In a walking robot of about 48 kg, the foot pitches on two trunnions, one on each side of the ankle. This part hangs one trunnion's bearing from the lower end of the shin. Datum: the ankle centre, with the pitch axis across.

- Bearing: 6904, 20 × 37 × 9 mm, on the pitch axis, from 40.5 to 49.5 mm out from the centre.
- Shin: ends in a cross bar of aluminium whose end face stands 41 mm out. The face is 36 mm wide fore and aft, and reaches from 53 to 65 mm above the axis.
- Load: up to 3.7 kN on the bearing, nearly vertical, when the ankle's push rod pulls hardest.
- The trunnion's end must stay open to view from outside.
- The ankle has to come apart for service.
- The same piece should serve left and right. 200 a year.

The part is a short hanger between a bearing and an end face 59 mm above it. I mill it from 7075-T6 plate, 10 mm thick.

The outline wraps a 23 mm radius round the bearing, which leaves about 4.5 mm of wall, and narrows to 38 mm at the top to cover the bar's end. The bearing seat is bored 8.6 mm deep from the inner face. A 33 mm hole goes on through, so a lip 1.4 mm thick stops the outer ring and the trunnion stays visible. The bore has 0.04 mm of play because the ring is bonded in.

Two M5 screws, sunk 5 mm, clamp the cheek to the bar. They don't have to place it or carry the load. Two 4 mm dowels, 27 mm apart, do that: 3,700 N / (2 × 12.6 mm²) = 147 MPa in shear. They also bring the bore back to its place after service.

The outline is symmetrical fore and aft, so turning the piece round makes it fit the other side.

CAD program (FreeCAD, mm):

```python
"""Ankle cheek."""

import math
import FreeCAD as App
import Part
from FreeCAD import Vector

PLAY = 0.04
SLIP = 0.02
LEAD = 0.3
M5_CLEAR, M5_SINK = 5.5, 9
X = Vector(1, 0, 0)


def wrap(x, *circles):
    """The outline that a band takes anticlockwise round circles (y, z, radius)."""
    ways = []
    for (y0, z0, r0), (y1, z1, r1) in zip(circles, circles[1:] + circles[:1]):
        ways.append(math.atan2(z1 - z0, y1 - y0) - math.asin((r1 - r0) / math.hypot(y1 - y0, z1 - z0)))

    def touch(circle, way):
        y, z, r = circle
        return Vector(x, y + r * math.sin(way), z - r * math.cos(way))

    edges = []
    for i, circle in enumerate(circles):
        before, way = ways[i - 1], ways[i]
        middle = before + (way - before) % (2 * math.pi) / 2
        start = touch(circle, way)
        end = touch(circles[(i + 1) % len(circles)], way)
        edges.append(Part.Arc(touch(circle, before), touch(circle, middle), start).toShape())
        edges.append(Part.LineSegment(start, end).toShape())
    return Part.Face(Part.Wire(edges))


def peg(d, x0, x1, y=0, z=0):
    return Part.makeCylinder(d / 2, x1 - x0, Vector(x0, y, z), X)


def pilot_bore(x, d, depth):
    """An H7 bore with its lead-in, from x inwards along +x."""
    return [peg(d, x, x + depth), Part.makeCone(d / 2 + LEAD, d / 2, LEAD, Vector(x, 0, 0), X)]


SPINE_HALF = 19
YOKE_Z = (53, 65)
CHEEK_X = (41, 51)
ANKLE_BEARING = (20, 37, 9)
CHEEK_DOWEL = 4

_, outside, width = ANKLE_BEARING
x0, x1 = CHEEK_X
middle_z = sum(YOKE_Z) / 2

outline = wrap(x0, (0, 0, 23), (SPINE_HALF - 4, YOKE_Z[1] - 4, 4), (4 - SPINE_HALF, YOKE_Z[1] - 4, 4))
cheek = outline.extrude(X * (x1 - x0))

for tool in pilot_bore(x0, outside + PLAY, width - 0.4):
    cheek = cheek.cut(tool)
cheek = cheek.cut(peg(outside - 4, x0, x1))

for y in (-5.5, 5.5):
    cheek = cheek.cut(peg(M5_CLEAR, x0, x0 + 5, y, middle_z))
    cheek = cheek.cut(peg(M5_SINK, x0 + 5, x1, y, middle_z))

for y in (-13.5, 13.5):
    cheek = cheek.cut(peg(CHEEK_DOWEL + SLIP, x0 - 5, x0 + 15, y, middle_z))

result = cheek
Part.show(result)
```
